On a breaker's cradle, 25 control terminals sit in a plastic block. Its front needs a plate that numbers them and keeps people off live contacts. Positions are from the cradle's middle, the block's front face and the cradle's underside.

- Free band on the face: 283 mm between the cradle's walls, from 373 to 402 mm high.
- Brass strips, 6 mm wide, stand in open bays 7 mm wide, every 8.5 mm from x = -87 to 117. Their faces are 4.5 mm behind the block's, and only this plate stops them from coming forward.
- Pilot holes of 2.3 mm at x = ±129, 388 mm high.
- The breaker's plug, its top at 380 mm, stops 2 mm in front of the face when connected. At test it stands 33.5 mm in front, with live leaves bare between. A 12 mm finger must not get in from above.
- Up to 250 V; flame retardant.
- 3,000 a year.

Numbering, holding the strips and guarding the leaves all happen at the same face, so one moulding does all three. PA6-GF30 V0 is stiff in thin walls and doesn't feed a fire next to live terminals.

The plate is 268 x 26 mm and 1.5 mm thick, and fits the free band. Behind it stand 25 ribs, one per bay. Each is 1.2 mm thick and 4.5 mm long, so it ends at its strip's face and keeps the strip in.

A visor sticks out 22.5 mm from the plate's front and covers all 25 ways. Its underside is 1.5 mm above the plug, which slides beneath it when connected. At test, less than 10 mm stays open between the visor's edge and the plug, too little for a 12 mm finger. It runs the plate's full 268 mm, which leaves 7.5 mm to the cradle's wall at each end, and it passes below the screws. A visor over the ways alone, from x = -99 to 123, would leave 42.5 mm open to the left wall and 18.5 mm to the right one, and a finger that gets in there can reach sideways to live leaves.

The numbers go above the visor, where nearly 18 mm of the face is free. Two 3.4 mm holes match the block's pilot holes. Ribs and visor taper so that they leave the mould.

The model, in CadQuery:

```python
"""Marker plate. Carries the terminal numbers; its ribs hold the strips in their bays, and its visor covers the plug's live leaves in the test position."""

import math
import cadquery as cq

SIDES = (-1, 1)
DRAFT = 0.5
ROOT_R = 0.6  # inside corners of mouldings
CLEAR = {3: 3.4, 4: 4.5, 5: 5.5, 6: 6.6}  # clearance holes by screw size
WAY_PITCH = 8.5
WAYS = [-87 + WAY_PITCH * k for k in range(25)]
BLOCK_FRONT = 25
BLOCK_WALL_Y = 31
STRIP_T = 1.5
MARKER_SCREWS = [(s * 129, 388) for s in SIDES]
MARKER_Z = (375, 401)
MARKER_T = 1.5
VISOR_Z, VISOR_Y = (381.5, 383.3), 1


def drafted(centre, w, h, start, end, draft=DRAFT):
    """A moulded wall along y: it has its full size at start and narrows toward end."""
    less = abs(end - start) * math.tan(math.radians(draft))
    return (
        cq.Workplane("XZ", origin=(centre[0], start, centre[1]))
        .rect(w, h)
        .workplane(offset=start - end)
        .rect(w - 2 * less, h - 2 * less)
        .loft(ruled=True)
    )


marker_mid = sum(MARKER_Z) / 2
marker_h = MARKER_Z[1] - MARKER_Z[0]

rib = (
    cq.Workplane("XZ", origin=(0, 0, marker_mid))
    .rect(4, marker_h)
    .extrude(MARKER_T)
    .union(drafted((0, marker_mid), 1.2, 20, 0, BLOCK_WALL_Y - STRIP_T - BLOCK_FRONT, draft=1))
    .edges(cq.selectors.BoxSelector((-1, -0.01, marker_mid - 11), (1, 0.01, marker_mid + 11)))
    .fillet(ROOT_R)
)

plate = (
    cq.Workplane("XZ", origin=(0, 0, marker_mid))
    .rect(268, marker_h)
    .extrude(MARKER_T)
    .edges("|Y")
    .fillet(1)
)
for x in WAYS:
    plate = plate.union(rib.translate((x, 0, 0)))

visor = drafted(
    (0, sum(VISOR_Z) / 2),
    268,  # as wide as the plate, so that no finger gets in past its ends
    VISOR_Z[1] - VISOR_Z[0],
    -MARKER_T,
    VISOR_Y - BLOCK_FRONT,
)
screw_holes = cq.Workplane("XZ").pushPoints(MARKER_SCREWS).circle(CLEAR[3] / 2).extrude(MARKER_T)

result = plate.union(visor).cut(screw_holes)
```
